An engine stand rests its front end on a leg that folds up for storage. Design the leg itself.

The pivot, an M12 bolt, is the datum. The leg lies in a channel 52.3 mm wide, whose floor is 29.4 mm below. A 12 mm pin crosses 110 mm ahead at pivot height. At the front the leg is welded to a flat upright face 604 mm ahead, which reaches from 39 mm below to 21.4 mm above. Behind the pivot, a fixed plate ends 40 mm away.

The casters push up with 3.0 kN, 664 mm ahead. The leg must fold up at least 90 degrees and stop on the channel's floor. The pin then moves to holes 30 mm ahead of and 2.6 mm above the pivot, and must keep the leg from falling. Painted; 3,000 a year.

The worst section is at the pin: 3.0 kN × 554 mm = 1.67 kN m. A 50.8 mm square tube of S355 with a 5.6 mm wall fits the channel with 1.5 mm to spare and sees about 130 MPa there. The wall also serves the pin, which carries 18 kN: 135 MPa of bearing, against 250 MPa in a 3 mm wall.

The tail is the tricky end. Cut square, its lower corner would hit the floor as soon as the leg rises. I saw it at 36 degrees, with the top edge 28.3 mm behind the pivot. That edge swings at least 4.5 mm clear of the fixed plate and meets the floor at 93 degrees. The mitred face then stands just over the moved pin, which props it.

Both cross holes are 12.5 mm, 4 mm above the tube's axis. The rest is sawn and drilled stock.

The part in CadQuery (millimetres):

```python
"""Leg. Origin on the tube's axis, under the pivot."""

from math import cos, radians, sin
import cadquery as cq

TUBE = 50.8
LEG_WALL = 5.6
LEG_TUBE = (TUBE, TUBE, LEG_WALL, 7)
THROUGH = 200  # a hole this long passes any section
ANGLE_T = 6.35
FRONT_Y = 845
ROOT_ROOM = 3.175  # the upright face at the front is an angle's flange; the casters' beam stands off it, clear of a root fillet up to R8
ANGLE_OUT = TUBE / 2 + ROOT_ROOM + ANGLE_T  # beam's middle to the outside of an angle that lies on it
PIN_HOLE = 12.5
PIVOT_Y, PIVOT_RISE = 206, 4  # the pivot stands above the leg's axis
LEG_PIN_Y = 316
LEG_MITRE = 36  # lets the tail swing over the hinge's floor, and forms the face that the moved pin props
LEG_L = FRONT_Y - ANGLE_OUT - PIVOT_Y  # from the pivot
FOLD = 93  # the tail meets the hinge's floor
LEG_TOP = TUBE / 2 - PIVOT_RISE
LEG_TAIL = (TUBE / 2 + PIVOT_RISE + LEG_TOP * cos(radians(FOLD))) / sin(radians(FOLD))  # its top edge, behind the pivot


def box_section(plane, length, w, h, wall, r):
    outer = plane.rect(w, h).extrude(length).edges("|Y").fillet(r)
    bore = plane.rect(w - 2 * wall, h - 2 * wall).extrude(length).edges("|Y").fillet(r - wall)
    return outer.cut(bore)


leg = box_section(cq.Workplane("XZ", origin=(0, LEG_L, 0)), LEG_L + TUBE, *LEG_TUBE)

mitre = cq.Plane(
    origin=(0, -LEG_TAIL, TUBE / 2),
    xDir=(1, 0, 0),
    normal=(0, -cos(radians(LEG_MITRE)), -sin(radians(LEG_MITRE))),
)
leg = leg.cut(cq.Workplane(mitre).rect(THROUGH, THROUGH).extrude(THROUGH))

pins = (
    cq.Workplane("YZ")
    .pushPoints([(y - PIVOT_Y, PIVOT_RISE) for y in (PIVOT_Y, LEG_PIN_Y)])
    .circle(PIN_HOLE / 2)
    .extrude(THROUGH / 2, both=True)
)

result = leg.cut(pins)
```
